This link turns on a robot's waist and carries the shoulder. Datum: waist axis, floor z = 0, x forward.

- Below, at z = 234: an aluminium ring with eight M8 through bolts and two opposite 6 mm dowels, all on a 208 mm circle.
- Shoulder axis: along y, at x = 185, z = 405. The reducer has a 137 mm body, and a 165 mm flange that seats at y = −15 with sixteen M6 on 151 mm. Its motor seats at y = 97, with a 95 mm pilot and four M8 on 115 mm.
- Waist motor: upright at x = 34, y = 73, seat z = 260, spigot 60 mm, four M8 on 115 mm.
- The arm swings beyond y = −55. A stop on it, 16 mm wide at 85 mm radius, reaches in to y = −42 and sweeps 240°.

Cables rise on the waist axis in a fixed 45 mm tube. Its shaft seal, 62 mm across, sits in this link's underside, below a 48 mm cable collar held by two M3. The cables leave on both sides: toward the arm through a conduit boss at x = −18, z = 287, seat y = −51, with a 34 mm pilot and six M3 on 53 mm; away from it through a gland plate at x = −55, z = 305, seat y = 23, with four M4 on 56 mm. Peak torque is 1,250 N m at the shoulder and 1,150 N m at the waist. Sealed to IP65; 300 a year.

Two axes at right angles, two motor seats and a cable room call for one hollow piece. I sand cast it in iron on two cores, parted on y = 0, and mill it in three set-ups.

A hollow web with 7 mm walls joins the round foot to a barrel 184 mm across on the shoulder axis. Under the web the drum flares out through a 20 mm radius and then at 45°. That avoids a notch at the web's foot and a thin wedge of sand in the mould.

The near face lies at y = −52, 3 mm from the arm. A curved slot in it, 24 mm wide and 11 mm deep, leaves 1 mm beyond the stop's end.

One dowel enters a round hole. The other enters an 8 mm slot that points at the first, because the aluminium ring grows more with heat than the iron. Cables leave by a 34 mm hole on the arm's side and a 46 mm hatch on the other.

CAD program (CadQuery, mm):

```python
"""Turret."""

import math
import cadquery as cq

SHOULDER_X, SHOULDER_Z = 185, 405
RANGE = {"shoulder": (-90, 150)}
DRAFT = 1.2
STOCK = 3
LEAD = 0.5
SLOPE = math.tan(math.radians(DRAFT))
PITCH = {3: 0.5, 4: 0.7, 5: 0.8, 6: 1, 8: 1.25, 10: 1.5, 12: 1.5, 16: 1.5, 32: 1.5}  # M12, M16 and M32 are the threads of plugs and glands
HEAD_ROOM = {3: 6, 4: 8, 5: 9.5, 6: 11, 8: 14, 10: 18}
DOWEL = 6
DOWEL_L = 16
SLIP = 0.02
DOWEL_SLOT = 8  # length of the slot for the second of two dowels far apart
PLUG = 12
PLUG_L = 10
MARK_D, MARK_DEPTH = 4.2, 3  # the drilled marks that line up at an axis's zero


class BIG_MOTOR:
    """AC servo motor 200 V 1.5 kW 4.8 N m, 100 square"""
    pilot, pcd, screw = 95, 115, 8


class WAIST_GEAR:
    """cycloidal reducer, hollow, 36 to 1, 490 N m"""
    pcd, count, screw = 208, 8, 8


class SHOULDER_GEAR:
    """cycloidal reducer with input gear, 139 to 1, 500 N m"""
    od, body, length, flange = 165, 137, 62, (22, 40)
    pcd, count, screw = 151, 16, 6


MOTOR_PILOT = 3
INPUT_D = 35
INPUT_SEAL = (35, 52, 7)
DRUM_R = 123
BUFFER_T = 3
TUBE_SEAL = (45, 62, 7)
COLLAR_D = 48
COLLAR_Z = 245
COLLAR_T = 9
COLLAR_SCREWS = (19, (70, 110))
TURRET_Z = 234
LOBE_R = 66
MODULE = 2
PINION_TEETH = 20
WHEEL_TEETH = 60
MOTOR_ANGLE, WAIST_CENTRES = 65, MODULE * (PINION_TEETH + WHEEL_TEETH) / 2
PEDESTAL_Z = 260
ADAPTER_PILOT = 60
WEB_NEAR, WEB_FAR, TURRET_WALL = -52, 21, 7
WEB_OUTLINE = [(-132, 240), (-132, 298), (138, 475), (SHOULDER_X, SHOULDER_Z), (220, 324), (104, 270)]
HAUNCH_Z, HAUNCH_R, HAUNCH_RUN = 266, 20, 35  # the drum flares out under the web at 45 degrees: from this height, by this radius, so far
BARREL_R, BARREL_FAR, SHOULDER_MOTOR_Y, SHOULDER_PLUG_R = 92, 90, 97, 60
JIG_PAD, JIG_HOLES = (14, 58, 18), (24, 50)  # pad for the zeroing gauge: from, to, height; its two M4
TURRET_BOSS, TURRET_BOSS_Y, TURRET_BOSS_ROOM = (-18, 287), -51, 14  # its spot face runs out through the plinth's blend
SHOULDER_MARK = 50
SHOULDER_MARK_Y = -46
HATCH_AT = (-55, 305)
HATCH_D = 46
HATCH_PLATE = 66
HATCH_PCD = 56
HATCH_Y = 23
WEB_SCREWS = {4: (100, 316), 8: (107, 301)}  # they close two threads
DOGS = {"shoulder": (85, 243)}  # radius and angle of its place on the arm
DOG_L = 36
SLOT_W, SLOT_R, SLOT_DEPTH, OVERTRAVEL = 24, 4.5, 11, 0.5  # the last: degrees from the end of an axis's range to where its buffer touches
ARM_IN = -67
SHOULDER_PLATE_T = 12
BOSS_FLANGE = 60
BOSS_PILOT = 34
BOSS_PCD = 53
BOSS_SCREWS = 6


def facing(x_dir, normal):
    return lambda x=0, y=0, z=0: cq.Workplane(cq.Plane((x, y, z), x_dir, normal))


up, down = facing((1, 0, 0), (0, 0, 1)), facing((1, 0, 0), (0, 0, -1))
near, far = facing((1, 0, 0), (0, -1, 0)), facing((1, 0, 0), (0, 1, 0))
ahead = facing((0, 1, 0), (1, 0, 0))


def polar(r, angle):
    return r * math.cos(math.radians(angle)), r * math.sin(math.radians(angle))


def circle(pcd, count, start=0):
    return [polar(pcd / 2, start + 360 * k / count) for k in range(count)]


def flip(points):
    return [(x, -y) for x, y in points]


MOTOR_XY = polar(WAIST_CENTRES, MOTOR_ANGLE)
WAIST_BOLT_START = MOTOR_ANGLE - 180 / WAIST_GEAR.count
WAIST_BOLTS = circle(WAIST_GEAR.pcd, WAIST_GEAR.count, WAIST_BOLT_START)
WAIST_DOWELS = [polar(WAIST_GEAR.pcd / 2, MOTOR_ANGLE + a) for a in (90, 270)]
SHOULDER_PLUG = far(SHOULDER_X, SHOULDER_MOTOR_Y, SHOULDER_Z - SHOULDER_PLUG_R)
MARK_X, MARK_Z = polar(BARREL_R, SHOULDER_MARK)
TURRET_MARK = facing((0, 1, 0), (MARK_X, 0, MARK_Z))(SHOULDER_X + MARK_X, SHOULDER_MARK_Y, SHOULDER_Z + MARK_Z)
COLLAR_HOLES = [polar(COLLAR_SCREWS[0], angle) for angle in COLLAR_SCREWS[1]]
SHOULDER_FACE = ARM_IN + SHOULDER_PLATE_T
SHOULDER_SEAT = SHOULDER_FACE + SHOULDER_GEAR.flange[1]


def outline(points):
    """A flat face; a third number rounds that corner."""
    corners = [p[:2] for p in points]
    sketch = cq.Sketch().polygon(corners + corners[:1])
    for x, y, r in (p for p in points if len(p) > 2):
        sketch = sketch.vertices(cq.selectors.NearestToPointSelector((x, y, 0))).fillet(r).reset()
    return sketch


def rounded_box(x0, x1, y0, y1, r):
    return outline([(x0, y0, r), (x1, y0, r), (x1, y1, r), (x0, y1, r)])


def turned(profile, place):
    """Revolves a profile about the y of its workplane."""
    return place.placeSketch(profile).revolve(360, (0, 0, 0), (0, 1, 0))


def cast_peg(place, d, height):
    """A boss with its draft, d across at its top."""
    plane = place.plane
    return cq.Workplane(obj=cq.Solid.makeCone(d / 2 + height * SLOPE, d / 2, height, plane.origin, plane.zDir))


def bore(place, d, depth, above=0.0, lead=0.0, points=((0, 0),)):
    tool = place.workplane(offset=-depth).pushPoints(list(points)).circle(d / 2).extrude(depth + above)
    if lead:
        plane = place.plane
        tool = tool.union(cq.Workplane(obj=cq.Solid.makeCone(d / 2, d / 2 + lead, lead, plane.origin - plane.zDir * lead, plane.zDir)))
    return tool


def tapped(place, d, depth, core=0.0, points=((0, 0),)):
    """A thread; its core hole runs three pitches further, or as deep as given."""
    hole = bore(place, round(d - PITCH[d] + 0.01, 1), core or depth + 3 * PITCH[d], points=points)
    return bore(place, d, depth, points=points).union(hole)


def stop_slot(axis, place):
    """The slot in which an axis's dog runs, seen from the arm."""
    (low, high), (r, angle) = RANGE[axis], DOGS[axis]
    spare = OVERTRAVEL + math.degrees((DOG_L / 2 + BUFFER_T) / r)
    first, last = angle - high - spare, angle - low + spare
    middle = (first + last) / 2
    inner, outer = r - SLOT_W / 2, r + SLOT_W / 2
    return (
        place.workplane(offset=-SLOT_DEPTH)
        .moveTo(*polar(inner, first))
        .threePointArc(polar(inner, middle), polar(inner, last))
        .lineTo(*polar(outer, last))
        .threePointArc(polar(outer, middle), polar(outer, first))
        .close()
        .extrude(SLOT_DEPTH + 1)
        .edges("|Y")
        .fillet(SLOT_R)
    )


def turret_back(inset):
    """The round back of the turret, which rolls over into the web's slope."""
    r = DRUM_R - inset
    profile = outline([(0, 220), (r, 220), (r, 307 - inset / 2, 45 - inset), (75 - inset, 355 - inset / 2), (75 - inset, 520), (0, 520)])
    return turned(profile, near()).union(up(z=271).box(320, 300, 260, centered=(False, True, False)))


def turret_casting():
    """Parted on the plane y = 0."""
    under, top = TURRET_Z - 2, PEDESTAL_Z + 2
    axis, (mx, my) = (SHOULDER_X, 0, SHOULDER_Z), MOTOR_XY
    plinth = outline([(-140, under), (0, under - 3), (140, under), (140, 250), (WEB_FAR, 256, 10), (WEB_FAR - 1, 269), (WEB_NEAR + 0.5, 269),
                      (WEB_NEAR, 256, 11), (-108, 254, 40), (-140, 240)])
    web = (
        near().polyline(WEB_OUTLINE).close().extrude(-WEB_NEAR, taper=DRAFT)
        .faces("<Y").edges(cq.selectors.NearestToPointSelector((3, WEB_NEAR, 386))).fillet(6)
    )
    body = (
        web.union(far().polyline(flip(WEB_OUTLINE)).close().extrude(WEB_FAR, taper=DRAFT))
        .union(ahead(-130).placeSketch(plinth).extrude(260))
        .intersect(turret_back(0))
    )

    # the haunch that blends the web's underside into the drum
    foot, head, reach = HAUNCH_Z - HAUNCH_R, HAUNCH_Z + HAUNCH_RUN, DRUM_R + HAUNCH_RUN
    haunch = turned(outline([(0, foot), (DRUM_R, foot), (DRUM_R, HAUNCH_Z, HAUNCH_R), (reach, head), (0, head)]), near())
    haunch = haunch.intersect(up(0, WEB_NEAR, foot).box(reach, WEB_FAR - WEB_NEAR, head - foot, centered=False))

    # the pedestal of the waist motor
    pedestal = (
        up(mx, my, 220).circle(LOBE_R).extrude(60)
        .union(
            up(z=220)
            .polyline([(mx - LOBE_R - 1.6, 0), (mx + LOBE_R + 1.6, 0), (mx + LOBE_R - 0.02, my + 1.4), (mx - LOBE_R + 0.02, my + 1.4)])
            .close()
            .extrude(60)
        )
        .intersect(ahead(-130).polyline([(0, under - 3), (140, under), (140, top), (0, top + 3)]).close().extrude(260))
    )

    barrel = (
        outline([(0, 0), (round(BARREL_R - 0.3 - WEB_NEAR * SLOPE, 3), 0), (BARREL_R - 1.2, BARREL_FAR), (72, BARREL_FAR),
                 (70, SHOULDER_MOTOR_Y + STOCK), (0, SHOULDER_MOTOR_Y + STOCK)])
        .vertices(cq.selectors.NearestToPointSelector((BARREL_R - 1.2, BARREL_FAR, 0)))
        .chamfer(2)
        .reset()
    )
    jig_pad = rounded_box(BARREL_R - 10, BARREL_R + 4, -JIG_PAD[2] / 2 + 5, JIG_PAD[2] / 2 + 5, 2.5)
    return (
        body.union(haunch)
        .union(pedestal)
        .union(cast_peg(near(*axis), 2 * BARREL_R - 0.6, -WEB_NEAR))
        .union(turned(barrel, up(*axis)))
        .union(far(*axis).placeSketch(jig_pad).extrude(JIG_PAD[1], taper=DRAFT))
        .union(cast_peg(far(HATCH_AT[0], WEB_FAR - 1, HATCH_AT[1]), HATCH_PLATE, HATCH_Y - WEB_FAR + 1 + STOCK))
    )


def turret_room():
    """The way of the cables through the web."""
    way = outline([(-125, 257), (-125, 293), (110, 447, 8), (150, 302, 8), (95, 277), (95, 250), (-88, 250), (-95, 257)])
    return (
        near(0, WEB_FAR - TURRET_WALL).placeSketch(way).extrude(WEB_FAR - WEB_NEAR - 2 * TURRET_WALL)
        .intersect(turret_back(TURRET_WALL))
        .cut(bore(near(SHOULDER_X, WEB_NEAR, SHOULDER_Z), 2 * (DOGS["shoulder"][0] + TURRET_WALL) + SLOT_W, 100))
        .union(far(HATCH_AT[0], 0, HATCH_AT[1]).circle(HATCH_D / 2).extrude(HATCH_Y + STOCK))
        .union(near(TURRET_BOSS[0], 0, TURRET_BOSS[1]).circle(BOSS_PILOT / 2 - STOCK).extrude(-WEB_NEAR))
    )


def shoulder_room():
    """The shoulder's gear case as cored."""
    flange, body, end = SHOULDER_GEAR.od / 2 - 2, SHOULDER_GEAR.body / 2 - STOCK, SHOULDER_FACE + SHOULDER_GEAR.length + 2
    section = [(0, WEB_NEAR), (flange, WEB_NEAR), (flange, SHOULDER_SEAT - STOCK, 3), (body, SHOULDER_SEAT - STOCK), (body, end), (BARREL_R - 11, end + 8, 6),
               (BARREL_R - 12, 76, 8), (INPUT_D / 2 - 1, 76), (INPUT_D / 2 - 1, SHOULDER_MOTOR_Y + STOCK), (0, SHOULDER_MOTOR_Y + STOCK)]
    return turned(outline(section), up(SHOULDER_X, 0, SHOULDER_Z))


PEDESTAL_CUT = (WEB_FAR + 1, (-26, 100), 20)  # the pedestal is faced from the far side: in to this y, along these x, by this cutter
JIG_X, JIG_Z = SHOULDER_X + BARREL_R + 1, SHOULDER_Z - 5
DOWEL_DEPTH = DOWEL_L / 2 + 2

under, gear = down(z=TURRET_Z), SHOULDER_GEAR
mouth, seat = near(SHOULDER_X, WEB_NEAR, SHOULDER_Z), near(SHOULDER_X, SHOULDER_SEAT, SHOULDER_Z)
boss, hatch = near(TURRET_BOSS[0], TURRET_BOSS_Y, TURRET_BOSS[1]), far(HATCH_AT[0], HATCH_Y, HATCH_AT[1])
motor_holes = circle(BIG_MOTOR.pcd, 4, 45)

turret = turret_casting().cut(turret_room()).cut(shoulder_room())

# underside
# The turret's seat for the ring's second dowel points at the first: it takes up their distance, and what the ring grows more than the iron.
dowel_slot = down(*WAIST_DOWELS[1], TURRET_Z).slot2D(DOWEL_SLOT, DOWEL + SLIP, 90 - MOTOR_ANGLE).extrude(-DOWEL_DEPTH)
turret = (
    turret.cut(up(z=TURRET_Z).rect(800, 800).extrude(-20))
    .cut(tapped(under, WAIST_GEAR.screw, 13, points=flip(WAIST_BOLTS)))
    .cut(bore(down(*WAIST_DOWELS[0], TURRET_Z), DOWEL + SLIP, DOWEL_DEPTH))
    .cut(dowel_slot)
    .cut(bore(under, TUBE_SEAL[1], TUBE_SEAL[2] + 0.5, lead=LEAD))
    .cut(bore(under, COLLAR_D, COLLAR_Z + COLLAR_T - TURRET_Z))
    .cut(tapped(down(z=COLLAR_Z + COLLAR_T), 3, 6, points=flip(COLLAR_HOLES)))
)

# waist motor
y, (x0, x1), cutter = PEDESTAL_CUT
facing_cut = rounded_box(x0 - cutter / 2, x1 + cutter / 2, PEDESTAL_Z, PEDESTAL_Z + cutter, cutter / 2 - 0.01)
turret = (
    turret.cut(near(0, 150).placeSketch(facing_cut).extrude(150 - y))
    .cut(bore(down(*MOTOR_XY, TURRET_Z), ADAPTER_PILOT, PEDESTAL_Z - TURRET_Z))
    .cut(tapped(up(*MOTOR_XY, PEDESTAL_Z), BIG_MOTOR.screw, 12, points=motor_holes))
)

# shoulder
motor = far(SHOULDER_X, SHOULDER_MOTOR_Y, SHOULDER_Z)
floor = MOTOR_PILOT + 1
turret = (
    turret.cut(bore(mouth, gear.od + 1, SHOULDER_SEAT - WEB_NEAR))
    .cut(bore(seat, gear.body, gear.length - gear.flange[1] + 6, lead=LEAD))
    .cut(tapped(seat, gear.screw, 14, points=circle(gear.pcd, gear.count)))
    .cut(stop_slot("shoulder", mouth))
    .cut(bore(motor, 2 * BARREL_R, 0, above=STOCK))
    # pilot recess, seat of the input gear's seal and four threads
    .cut(bore(motor, BIG_MOTOR.pilot, floor, lead=LEAD))
    .cut(bore(motor.workplane(offset=-floor), INPUT_SEAL[1], INPUT_SEAL[2] + 0.5, lead=LEAD))
    .cut(bore(motor, INPUT_D + 5, 25))
    .cut(tapped(motor, BIG_MOTOR.screw, 1.5 * BIG_MOTOR.screw + 1, points=motor_holes))
    .cut(tapped(SHOULDER_PLUG, PLUG, PLUG_L + 2.5, core=25))
    .cut(bore(TURRET_MARK, MARK_D, MARK_DEPTH, above=1.5))
    .cut(up(JIG_X, JIG_PAD[0], JIG_Z).box(10, 60, 30, centered=(False, False, True)))
    .cut(tapped(ahead(JIG_X, 0, JIG_Z), 4, 6, points=[(y, 0) for y in JIG_HOLES]))
)

# cable ways and the web's two threads
turret = (
    turret.cut(bore(boss, BOSS_FLANGE + 2, 0, above=TURRET_BOSS_ROOM))
    .cut(bore(boss, BOSS_PILOT, TURRET_WALL, lead=LEAD))
    .cut(bore(boss, 3, TURRET_WALL, points=circle(BOSS_PCD, BOSS_SCREWS)))
    .cut(bore(hatch, HATCH_PLATE + 2, 0, above=STOCK))
    .cut(bore(hatch, 4, HATCH_Y - WEB_FAR + TURRET_WALL, points=circle(HATCH_PCD, 4)))
)
for d, (x, z) in WEB_SCREWS.items():
    screw = near(x, TURRET_BOSS_Y, z)
    turret = turret.cut(bore(screw, HEAD_ROOM[d], 0, above=1)).cut(bore(screw, d, TURRET_WALL))

result = turret
```
